The turret of a 5 kg welding robot turns on the upright base axis and carries the shoulder drive and arm; 400 are needed a year. Heights count from the lower reducer's seat, which faces down. Both reducers have a 160 mm pilot, a 190 mm flange and sixteen M8 screws on a 175 mm circle; both motors have a 95 mm pilot and four M8 on 115 mm, and stand 91 mm from their reducer's seat on the same axis. The shoulder axis lies crosswise, 205 mm forward and 232 up; its reducer's seat is 23 mm from the middle on the arm's side, and the arm turns 58 mm from the middle. That is its hub, 98 mm in radius; round the hub the arm's face stands back 88 mm or more, and only a stop lug, 93 to 135 mm from the shoulder axis, comes as near as 59 mm. The arm travels from 89 degrees back of upright to 150 forward, and the lug spans 27.5 degrees to each side of the arm's line. Just past both ends of the travel this lug must meet a urethane block, 32 by 28 mm and 35 long, that the turret carries. Each drive peaks at 1,029 N m, and grease fills the space between reducer and motor. The fixed drum below ends 18 mm up. Behind the base axis, at 191 mm, a 20 mm stop pin hangs from 36 mm up and must be free to bend 15 mm sideways. Cables rise from the drum to motors and arm.

Two drives at right angles, two grease chambers and a cable way have to become one stiff body. I cast it in grey iron: it sits over the base, where weight costs the shoulder nothing, and sand cores form the chambers and the duct.

The skirt is 8 mm thick, the deck 10, and the walls behind the motors 16, with bosses that give the motors' screws their depth. The skirt's edge runs 2 mm above the drum. A hollow neck 112 mm wide joins deck and shoulder barrel, and the two motors' cables climb inside it. The barrel's mouth ends 56 mm from the middle, 2 mm short of the arm. Below and behind it a cast lug stands out to 86 mm, 2 mm short of the arm's face, and holds a urethane block on each flank; the arm's lug meets them about 2 degrees past its travel.

Each motor's pilot is bored through from its reducer's seat in one set-up, because motor shaft and input gear share that axis. Seats carry 3 mm of machining stock.

Round the stop pin's socket, a pocket of 26 by 50 mm leaves the 15 mm on each side that the pin bends through.

The model, in CadQuery:

```python
"""Turret. z counts from the floor: the lower reducer's seat lies at 208. J1 is the base axis, J2 the shoulder; the arm is on the -y side."""

import math
import cadquery as cq

J2_X, J2_Z = 205, 440                    # shoulder: forward of J1, above the floor
STOCK, DRAFT = 3, 1.2                    # machining stock and draft of sand castings
SLOPE = math.tan(math.radians(DRAFT))
GATE_FLAT = 0.4                          # milled off the side where an iron casting's gate stood
LEAD_IN = 0.5                            # chamfer at the mouth of every seat that fits
PITCH = {4: 0.7, 6: 1.0, 8: 1.25}
CORE_DRILL = {4: 3.3, 6: 5.0, 8: 6.8}
CLEARANCE = {6: 6.6}
POINT = 140                              # angle of the carbide drills
SQUEEZE = 1.6                            # room for a 2 mm O-ring: it is squeezed by a fifth
LOOP_CLAMP = (34, 14, 33)
NOTCH = 3                                # width and depth of the zero marks: a gauge blade enters both of a pair only at zero
UP, DOWN, FRONT, LEFT, RIGHT = (cq.Vector(*v) for v in ((0, 0, 1), (0, 0, -1), (1, 0, 0), (0, 1, 0), (0, -1, 0)))


class Holes:
    def __init__(self, way, at, d, depth, kind="drill"):   # drill, flat, ream, tap, tap through
        self.way, self.at, self.d, self.depth, self.kind = way, at, d, depth, kind


class Seat:
    def __init__(self, way, at, d, depth, fit=True):
        self.way, self.at, self.d, self.depth, self.fit = way, at, d, depth, fit


def plane(way, at=(0, 0, 0)):
    """A work plane at a point, facing way."""
    return cq.Plane(at, LEFT if abs(way.y) < 0.5 and abs(way.z) < 0.9 else FRONT, way)


def polar(r, angle):
    return r * math.cos(math.radians(angle)), r * math.sin(math.radians(angle))


def spaced(count, start=0):
    return [start + 360 * k / count for k in range(count)]


def circle_of(way, at, pcd, angles):
    """Points on a bolt circle."""
    return [plane(way, at).toWorldCoords((*polar(pcd / 2, angle), 0)) for angle in angles]


def rod(d, way, at, length):
    """A cylinder from a point along way."""
    return cq.Workplane(plane(way, at)).circle(d / 2).extrude(length)


def outline(points):
    """A sketch through corners (u, v) or (u, v, radius)."""
    sketch = cq.Sketch().polygon([p[:2] for p in [*points, points[0]]])
    for u, v, *radius in points:
        if radius:
            sketch = sketch.vertices(cq.NearestToPointSelector((u, v, 0))).fillet(radius[0]).reset()
    return sketch


def turned(profile, way=UP, at=(0, 0, 0)):
    """A body of revolution; the profile's corners are (radius, height) or (radius, height, fillet)."""
    body = cq.Workplane("XZ").placeSketch(outline(profile)).revolve(360, (0, 0, 0), (0, 1, 0))
    return cq.Workplane(obj=body.val().moved(plane(way, at).location))


def tip(d):
    return d / 2 / math.tan(math.radians(POINT / 2))


def drill(body, *patterns):
    """Cuts patterns of holes; threads stand at their major diameter."""
    for holes in patterns:
        d, depth = holes.d, holes.depth
        r = d / 2
        profile = [(0, 0), (r, 0), (r, -depth), (0, -depth)]
        if holes.kind == "tap":
            core, floor = CORE_DRILL[d], -depth - 3 * PITCH[d]
            profile = [(0, 0), (r, 0), (r, -depth), (core / 2, -depth), (core / 2, floor), (0, floor - tip(core))]
        tool = turned(profile).val()
        body = body.cut(cq.Compound.makeCompound([tool.moved(plane(holes.way, p).location) for p in holes.at]))
    return body


def bore(body, *seats):
    """Cuts round seats; those that fit have a lead-in."""
    for seat in seats:
        r = seat.d / 2
        mouth = [(r + LEAD_IN, 0), (r, -LEAD_IN)] if seat.fit else [(r, 0)]
        body = body.cut(turned([(0, 0), *mouth, (r, -seat.depth), (0, -seat.depth)], seat.way, seat.at))
    return body


def bosses(taps, centre, reach=30):
    """The metal round blind taps in a round core, out to the wall."""
    slots = []
    for p in taps.at:
        out = cq.Vector(p) - cq.Vector(centre)
        out = (out - taps.way * out.dot(taps.way)).normalized()
        slot = cq.Workplane(cq.Plane(cq.Vector(p) + out * (reach / 2), out, taps.way)).slot2D(reach + taps.d + 10, taps.d + 10)
        slots.append(slot.extrude(-taps.depth - 3 * PITCH[taps.d] - 5).val())
    return cq.Compound.makeCompound(slots)


def beyond(way, at, reach=1000):
    """All that stands beyond a plane."""
    return rod(2 * reach, way, at, reach)


def about_y(centre, r, angle):
    """A point beside a crosswise axis; the angle counts from +x toward +z."""
    x, z = polar(r, angle)
    return cq.Vector(centre) + cq.Vector(x, 0, z)


PAD_SECTION = (32, 28)


def pad_seats(stop, r):
    """For each flank: the point that lies behind the block's end at the radius r, and the way that the block points."""
    ways = [about_y((0, 0, 0), 1, angle + turn) for angle, turn in zip(stop.faces, (-90, 90))]
    return [(about_y(stop.centre, r, angle) - way * stop.length, way) for angle, way in zip(stop.faces, ways)]


def stop_corners(stop):
    inner, outer = (pad_seats(stop, r) for r in (stop.r, stop.r + PAD_SECTION[0]))
    return [(at.x, at.z) for at, _ in outer + inner[::-1]]


def pad_taps(stop):
    return [Holes((way + stop.way * SLOPE).normalized(), [at], 6, 13, "tap") for at, way in pad_seats(stop, stop.r + PAD_SECTION[0] / 2)]


class RV40:
    d, pilot, pilot_h, pcd, screw, motor = 190, 160, 20, 175, 8, 91


class M1500:
    pilot, pcd, screw = 95, 115, 8
    plug = 63                            # height of the power plug


CASE_ANGLES = spaced(16, 11.25)
MOTOR_SEAL = (2, 1.2)                    # O-ring round a motor's pilot: the width and depth of its recess
MOTOR_ANGLES = spaced(4, 45)


def motor_seats(m, way, face, wall):
    """A motor's pilot, bored through the wall from the reducer's side, and the recess of its O-ring."""
    face, (width, depth) = cq.Vector(face), MOTOR_SEAL
    return Seat(way, face - way * depth, m.pilot, wall - depth), Seat(way, face, m.pilot + 2 * width, depth, False)


J1_SEAT = 208
LOOP_R, LOOP_TOP, LOOP_TURN = 130, 232, 233   # the cables' loop in the drum: its radius, the height of its upper run, and where it is clamped
LOOP_SEAT = LOOP_CLAMP[0] / 2 + 2.5      # from the loop's line to a clamp's seat
DECK_R, DECK_FLAT, FLAT_X, SKIRT, DECK, DECK_T, SKIRT_T = 184, 187, 22, 228, 274, 10, 8
CUP_R, CUP_WALL, CUP_RIM, CUP_SLANT = 85, 8, 353, 0.55          # the rim's height on the axis, and its rise a millimetre forward
CUP_NOTCH = 21                                                   # radius of the notch through which J1's power plug is pulled
DUCT = [(-50, 50), (-135, 135, 6), (-209, 62, 80), (-209, -62, 80), (-135, -135, 6), (-50, -50)]
DUCT_TOP = 310
DUCT_WALL = 8
BARREL_Y, BARREL_R = (-56, 68), (101, 96)                        # at the arm, at the motor
CHEEK_Y, CHEEK_T = (-52, 60), 10                                 # the neck under the barrel
J1_MOTOR = J1_SEAT + RV40.motor
J2_SEAT = BARREL_Y[1] - RV40.motor
CHAMBER_R, MOTOR_WALL = 74, 16                                   # the grease chambers


class J2_STOP:
    centre = (J2_X, -72, J2_Z)
    faces = (208.5, 270.5)               # the angles of the blocks' ends
    r, length = 103, 35                  # 230 J at full speed squeeze a block by 19 mm
    way = RIGHT                          # along which the lug stands out


STOP_PIN_X = -191
STOP_PIN = 20
STOP_PIN_Z = (244, 284)
SWING, STOP_BOSS = (26, 50), (-168, 32, 292)                     # the pocket that the pin bends in; the boss's front, half width and top
ZERO_LUG, GAUGE_X, GAUGE = (196, 16, 12), 189, 6                 # J1's zero mark: its front, half width and height; the gauge pin's place and size
DECK_PLATE_X = 48
DECK_PLATE_Y = -122
J1_PILOT = Seat(DOWN, (0, 0, J1_SEAT), RV40.pilot, RV40.pilot_h + SQUEEZE)
J1_CASE_TAPS = Holes(DOWN, circle_of(UP, J1_PILOT.at, RV40.pcd, CASE_ANGLES), RV40.screw, 18, "tap")
J1_MOTOR_PILOT, J1_MOTOR_SEAL = motor_seats(M1500, UP, (0, 0, J1_MOTOR), MOTOR_WALL)
J1_MOTOR_FACE = Seat(UP, (0, 0, J1_MOTOR + STOCK), 2 * (CUP_R - CUP_WALL) - 4, STOCK, False)
J1_MOTOR_TAPS = Holes(UP, circle_of(UP, J1_MOTOR_SEAL.at, M1500.pcd, MOTOR_ANGLES), M1500.screw, 15, "tap")   # with the motor off, eye bolts in these lift the turret
J1_GREASE = Holes(UP, circle_of(UP, J1_MOTOR_SEAL.at, 126, (180, 270)), 8, MOTOR_WALL + 8, "tap through")   # through bosses under the chamber's roof, so that air stays above the grease
J2_MOUTH = Seat(RIGHT, (J2_X, BARREL_Y[0], J2_Z), RV40.d + 1, J2_SEAT - BARREL_Y[0], False)
J2_PILOT = Seat(RIGHT, (J2_X, J2_SEAT, J2_Z), RV40.pilot, RV40.pilot_h + SQUEEZE)
J2_CASE_TAPS = Holes(RIGHT, circle_of(RIGHT, J2_PILOT.at, RV40.pcd, CASE_ANGLES), RV40.screw, 18, "tap")
J2_MOTOR_PILOT, J2_MOTOR_SEAL = motor_seats(M1500, LEFT, (J2_X, BARREL_Y[1], J2_Z), MOTOR_WALL)
J2_MOTOR_TAPS = Holes(LEFT, circle_of(LEFT, J2_MOTOR_SEAL.at, M1500.pcd, MOTOR_ANGLES), M1500.screw, 15, "tap")
J2_GREASE = Holes(LEFT, circle_of(LEFT, J2_MOTOR_SEAL.at, 140, (90, 330)), 8, MOTOR_WALL, "tap through")   # inlet below, vent at the grease's level, so that air stays above it
BARREL_MARK = (93, 104)                                          # the radii between which the zero mark runs
STOP_SOCKET = Seat(DOWN, (STOP_PIN_X, 0, STOP_PIN_Z[0]), STOP_PIN, STOP_PIN_Z[1] - STOP_PIN_Z[0])
STOP_PIN_FACE = Holes(UP, [(STOP_PIN_X, 0, STOP_BOSS[2] + 2)], 14, 2, "flat")
STOP_PIN_HOLE = Holes(UP, [(STOP_PIN_X, 0, STOP_BOSS[2])], CLEARANCE[6], STOP_BOSS[2] - STOP_PIN_Z[1])
ZERO_HOLE = Holes(DOWN, [(GAUGE_X, 0, SKIRT)], GAUGE, ZERO_LUG[2], "ream")
LID_TAPS = Holes(UP, [(x, side * y, DUCT_TOP) for x, y in ((-192, 58), (-130, 119), (-95, 85), (-73, 63)) for side in (-1, 1)], 4, 10, "tap")
DECK_TAPS = Holes(UP, [(side * DECK_PLATE_X, DECK_PLATE_Y + step, DECK) for side in (-1, 1) for step in (-25, 0, 25)], 5, DECK_T, "tap through")
DUCT_OUTLET = Holes(cq.Vector(1, 1, 0).normalized(), [(-108.2, 106.8, DECK + 18)], 28, 10, "flat")   # the harness's way out, cored
CLAMP_FACE = Holes(UP, [(150, 15, 536)], 26, 2, "flat")           # the harness is clamped here before its loop to the arm
CLAMP_TAP = Holes(UP, [(x, y, z - 2) for x, y, z in CLAMP_FACE.at], 6, 11, "tap")
LOOP_HEAD_TAP = Holes(DOWN, [(*polar(LOOP_R + LOOP_CLAMP[2], LOOP_TURN), LOOP_TOP + LOOP_SEAT)], 6, 11, "tap")
TIE_HOLES = Holes(UP, [(x, y, DECK) for x, y in ((-50, 140), (0, 150), (50, 140), (100, 110))], 6.6, DECK_T)   # for cable ties, and to clamp the casting on the mill


def turret_skin():
    deck = turned([(0, SKIRT), (DECK_R, SKIRT), (DECK_R - (DECK - SKIRT) * SLOPE, DECK, 5), (0, DECK)])
    flats = cq.Workplane(origin=(0, 0, SKIRT)).rect(2 * FLAT_X, 2 * DECK_FLAT).extrude(DECK - SKIRT, taper=DRAFT)
    front, side, height = ZERO_LUG
    zero_lug = (
        cq.Workplane(origin=(0, 0, SKIRT))
        .placeSketch(outline([(170, -side), (front, -side, 3), (front, side, 3), (170, side)]))
        .extrude(height, taper=3)
    )
    duct = cq.Workplane(origin=(0, 0, SKIRT)).placeSketch(outline(DUCT)).extrude(DUCT_TOP + 2 - SKIRT, taper=DRAFT)

    low = J1_MOTOR + M1500.plug - CUP_NOTCH
    gap = [(-CUP_NOTCH, low, CUP_NOTCH - 1), (CUP_NOTCH, low, CUP_NOTCH - 1), (CUP_NOTCH + 2, low + 60), (-CUP_NOTCH - 2, low + 60)]
    cup = (
        turned([(0, DECK - 2), (CUP_R + 8, DECK - 2), (CUP_R + 8, DECK + 0.5), (CUP_R + 1, DECK + 0.5, 5), (CUP_R + 1 - 130 * SLOPE, DECK + 130), (0, DECK + 130)])
        .cut(beyond(cq.Vector(-CUP_SLANT, 0, 1).normalized(), (0, 0, CUP_RIM)))
        .cut(cq.Workplane("XZ", origin=(0, CUP_R + 10, 0)).placeSketch(outline(gap)).extrude(30))
    )

    neck = [(66, DECK - 2), (176, DECK - 2), (172, DECK + 14, 12), (215, 335, 60), (J2_X + 68, J2_Z - 66), (J2_X, J2_Z), (112, 420), (98, 392, 20), (66, 384)]
    cheeks = cq.Workplane("XZ", origin=(0, CHEEK_Y[1], 0)).placeSketch(outline(neck)).extrude(CHEEK_Y[1] - CHEEK_Y[0])
    length = BARREL_Y[1] - BARREL_Y[0]
    barrel = turned([(0, -STOCK), (BARREL_R[0], -STOCK), (BARREL_R[1], length + STOCK), (0, length + STOCK)], LEFT, J2_MOUTH.at)

    # a cast lug along y, with draft; its corners hold at the blocks' own y
    root, middle = CHEEK_Y[0] + 2, J2_STOP.centre[1]
    stop_lug = (
        cq.Workplane("XZ", origin=(0, root, 0))
        .polyline(stop_corners(J2_STOP)).close()
        .offset2D((root - middle) * SLOPE, "intersection")
        .extrude(root - middle + PAD_SECTION[1] / 2, taper=DRAFT)
    )

    r = CLAMP_FACE.d / 2 - 2
    clamp_boss = turned([(0, 0), (r, 0), (r + 40 * math.tan(math.radians(2)), 40), (0, 40)], DOWN, CLAMP_FACE.at[0])
    return deck.union(flats).union(zero_lug).union(duct).union(cup).union(cheeks).union(barrel).union(stop_lug).union(clamp_boss)


def turret_rooms():
    """The underside with duct and neck, the cup, and the barrel's bore; each runs on as a core print."""
    under, floor, hole = SKIRT - 45, J1_MOTOR - MOTOR_WALL, M1500.pilot / 2 - STOCK
    start, height = (0, 0, SKIRT + 28), DUCT_TOP - SKIRT
    duct = (
        cq.Workplane(origin=start)
        .polyline([p[:2] for p in DUCT]).close()
        .offset2D(-DUCT_WALL - 1, "intersection")
        .extrude(height)
        .edges("|Z").edges("<X").fillet(DUCT[2][2] - DUCT_WALL - 1)
        .cut(rod(2 * (CUP_R + 19), UP, start, height))
        .cut(cq.Workplane(origin=start).pushPoints([p[:2] for p in LID_TAPS.at]).circle(7).extrude(height))
    )
    neck = (
        cq.Workplane("XZ", origin=(0, CHEEK_Y[1] - CHEEK_T, 0))
        .placeSketch(outline([(104, SKIRT + 24), (162, SKIRT + 24), (162, DECK + 16), (176, 312), (176, 330), (140, 352), (104, 352)]))
        .extrude(80)
    )
    window = (
        cq.Workplane()
        .box(130 - 104, CHEEK_Y[1] + 20, 348 - (DECK + 12), centered=False)
        .edges("|Y").fillet(10)
        .translate((104, 0, DECK + 12))
    )
    inside, boss = DECK_R - SKIRT_T, RV40.d / 2 + 3
    drum = turned([(0, under), (inside - 45 * SLOPE, under), (inside, SKIRT), (inside - 1, DECK - DECK_T, 6), (boss, DECK - DECK_T, 8), (boss, J1_SEAT - STOCK),
                   (CHAMBER_R, J1_SEAT - STOCK), (CHAMBER_R, floor, 6), (hole, floor), (hole, J1_MOTOR + STOCK),
                   (CUP_R - CUP_WALL, J1_MOTOR + STOCK), (CUP_R - CUP_WALL - 2, DECK + 140), (0, DECK + 140)])
    stop_boss = (
        cq.Workplane()
        .box(STOP_BOSS[0] - DUCT[2][0], 2 * STOP_BOSS[1], STOP_PIN_FACE.at[0][2] - SKIRT, centered=False)
        .edges("|Z").fillet(6)
        .translate((DUCT[2][0], -STOP_BOSS[1], SKIRT))
    )
    below = (
        duct.union(neck).union(window).union(drum)
        .cut(stop_boss)
        .cut(bosses(Holes(DOWN, LOOP_HEAD_TAP.at, LOOP_HEAD_TAP.d, 8), (0, 0, 0)))
        .cut(bosses(Holes(UP, J1_MOTOR_TAPS.at + J1_GREASE.at, J1_MOTOR_TAPS.d, J1_MOTOR_TAPS.depth), J1_MOTOR_PILOT.at))
    )

    seat, end, mouth = J2_SEAT - BARREL_Y[0], BARREL_Y[1] - BARREL_Y[0], (RV40.d - 5) / 2
    barrel = turned([(0, -20), (mouth, -20), (mouth, seat - STOCK), (CHAMBER_R, seat - STOCK), (CHAMBER_R, seat + 28), (86, seat + 40, 6),
                     (85, end - MOTOR_WALL, 6), (hole, end - MOTOR_WALL), (hole, end + 20), (0, end + 20)], LEFT, J2_MOUTH.at)
    return below, barrel.cut(bosses(J2_MOTOR_TAPS, J2_MOTOR_PILOT.at))


def swing_pocket():
    return cq.Workplane(origin=(STOP_PIN_X, 0, SKIRT)).rect(*SWING).extrude(STOP_PIN_Z[0] - SKIRT).edges("|Z").fillet(9.5)


def duct_face():
    """What is faced for the duct's lid: all outside the cup."""
    return cq.Workplane(origin=(-140, 0, DUCT_TOP)).rect(200, 320).extrude(3).cut(rod(2 * (CUP_R + 1.5), UP, (0, 0, DUCT_TOP), 3))


def barrel_notch():
    """The zero mark on the barrel's rim."""
    a, b = BARREL_MARK
    return cq.Workplane("XZ", origin=(J2_X + (a + b) / 2, BARREL_Y[0], J2_Z)).slot2D(b - a + NOTCH, NOTCH).extrude(-NOTCH)


below, barrel = turret_rooms()
part = (
    turret_skin()
    .union(rod(2 * LOOP_R, DOWN, (0, 0, SKIRT), SKIRT - J1_SEAT))
    .cut(below)
    .cut(barrel)
    .cut(duct_face())
    .cut(beyond(LEFT, (0, DECK_FLAT - GATE_FLAT, 0)))
    .cut(rod(2 * BARREL_R[0] + 4, RIGHT, J2_MOUTH.at, STOCK + 1))
    .cut(rod(2 * BARREL_R[0], LEFT, J2_MOTOR_SEAL.at, STOCK + 1))
    .cut(swing_pocket())
    .cut(barrel_notch())
)
part = bore(part, J1_PILOT, J1_MOTOR_FACE, J1_MOTOR_SEAL, J1_MOTOR_PILOT, J2_MOUTH, J2_PILOT, J2_MOTOR_SEAL, J2_MOTOR_PILOT, STOP_SOCKET)
part = drill(part, J1_CASE_TAPS, J1_MOTOR_TAPS, J1_GREASE, J2_CASE_TAPS, J2_MOTOR_TAPS, J2_GREASE, *pad_taps(J2_STOP),
             STOP_PIN_FACE, STOP_PIN_HOLE, ZERO_HOLE, LID_TAPS, DECK_TAPS, DUCT_OUTLET, CLAMP_FACE, CLAMP_TAP, LOOP_HEAD_TAP, TIE_HOLES)

result = part
```
